- Connects one end of a row of three button cells to a soldered wire; one part serves at either end.
- Datum: the bay's roof, at the middle of the end wall.
- Cells: 11.6 mm across, 5.0 to 5.4 mm high each, axis 6.2 mm below the roof. They are pushed in from below, and must not catch.
- Bay: 12.1 mm deep, and between its end walls 19.0 mm long at the bottom and 18.7 at the roof.
- In each end wall a groove 0.5 mm deep, its back 2.0 mm behind the wall's face. It is 6 mm wide at the bottom and 5.8 at the roof. In front of it the wall is open to the bay, 4.6 mm wide at the bottom and 4.4 at the roof.
- A 3 mm wide window leads up through the 1.2 mm roof to the wire.
- The part goes in from below and must hold itself.
- Press on the cells with at least 1 N, also with the shortest ones.
- 400,000 a year.

Cell heights vary by 1.2 mm over the row, so each end needs a soft, long spring. The strip is 0.2 mm thick and 4.2 mm wide. It runs down the groove, folds back at the bay's mouth and rises again as a leaf leaning 12° toward the cells. The whole leaf is then a ramp for cells coming from below, and its crest bears 0.6 mm from their axis. The program shows the leaf as the tallest cells press it. It must be formed 12° more open: free, it leans 24°, and its crest stands 1.1 mm further toward the cells.

I estimate 3 N on the tallest cells and 1.4 N on the shortest, to be measured. At the fold, 3 N × 6.3 mm gives about 675 MPa. Hard 301 spring steel holds that. It is nickel plated to take solder.

The flat back is 5.4 mm wide, with barbs 6.1 mm across that bite into the groove's ends. Shoulders stop it at the roof. A 2.9 mm tab goes on through the window and has a 0.8 mm hole for the wire. Stamping and forming make all this from one strip.

CAD program (FreeCAD, mm):

```python
"""Cell contact. Pushed up its groove until the shoulders meet the roof. It folds back at the bay's mouth, so that the whole leaf is the cells' ramp, and bears near their axis.
Drawn upside down: z = 0 is the bay's roof, and z points down to its mouth. x = 0 is the middle of the flat back's thickness, and the cells lie toward -x"""

import math
import FreeCAD as App
import Part
from FreeCAD import Vector

STRIP, STRIP_WIDTH, STRIP_BEND, SOLDER_HOLE, SOLDER_Z = 0.2, 4.2, 0.8, 0.8, 2.7  # cell contacts
CONTACT_FLATS = (11, 0.25, 5.5, 2)
CONTACT_BENDS = (90, 78, 65)  # with the tallest cells in; the second is formed to 66 only
CONTACT_TAB, CONTACT_WING, CONTACT_BARB = (2.9, 4.2), 2.7, 3.05  # the tab's width and length; half widths over wings and barbs


def polar(r, degrees):
    return Vector(r * math.cos(math.radians(degrees)), 0, r * math.sin(math.radians(degrees)))


def contact_plate():
    """One edge of the contact's flat back, along and across it: solder tab, shoulder, barb and wing."""
    tab, reach, end = CONTACT_TAB[0] / 2, CONTACT_TAB[1], CONTACT_FLATS[0] - 0.8
    return [(-reach, tab), (0, tab), (0, CONTACT_WING), (1.8, CONTACT_BARB), (1.8, CONTACT_WING), (end, CONTACT_WING), (end, STRIP_WIDTH / 2)]


def strip_side(start, radius):
    """One side of the bent strip's profile, with its bends at the given radius: its edges and its end point."""
    at, heading, path = start, 90, []
    for flat, bend in zip(CONTACT_FLATS, (*CONTACT_BENDS, 0)):
        end = at + polar(flat, heading)
        path.append(Part.LineSegment(at, end).toShape())
        at = end
        if bend:
            centre = at + polar(radius, heading + 90)
            half, end = (centre + polar(radius, heading - 90 + a) for a in (bend / 2, bend))
            path.append(Part.Arc(at, half, end).toShape())
            at, heading = end, heading + bend
    return path, at


inner_start, outer_start = Vector(-STRIP / 2, 0, 0), Vector(STRIP / 2, 0, 0)
inner, inner_end = strip_side(inner_start, STRIP_BEND)
outer, outer_end = strip_side(outer_start, STRIP_BEND + STRIP)
tip = Part.LineSegment(inner_end, outer_end).toShape()
root = Part.LineSegment(outer_start, inner_start).toShape()
profile = Part.Face(Part.Wire(inner + [tip] + outer[::-1] + [root]))
profile.translate(Vector(0, -STRIP_WIDTH / 2, 0))
strip = profile.extrude(Vector(0, STRIP_WIDTH, 0))

points = [Vector(-STRIP / 2, y, z) for z, y in contact_plate()]
points += [Vector(-STRIP / 2, -y, z) for z, y in contact_plate()[::-1]]
plate = Part.Face(Part.makePolygon(points + points[:1])).extrude(Vector(STRIP, 0, 0))
plate = plate.cut(Part.makeCylinder(SOLDER_HOLE / 2, STRIP, Vector(-STRIP / 2, 0, -SOLDER_Z), Vector(1, 0, 0)))

result = strip.fuse(plate).removeSplitter()
Part.show(result)
```
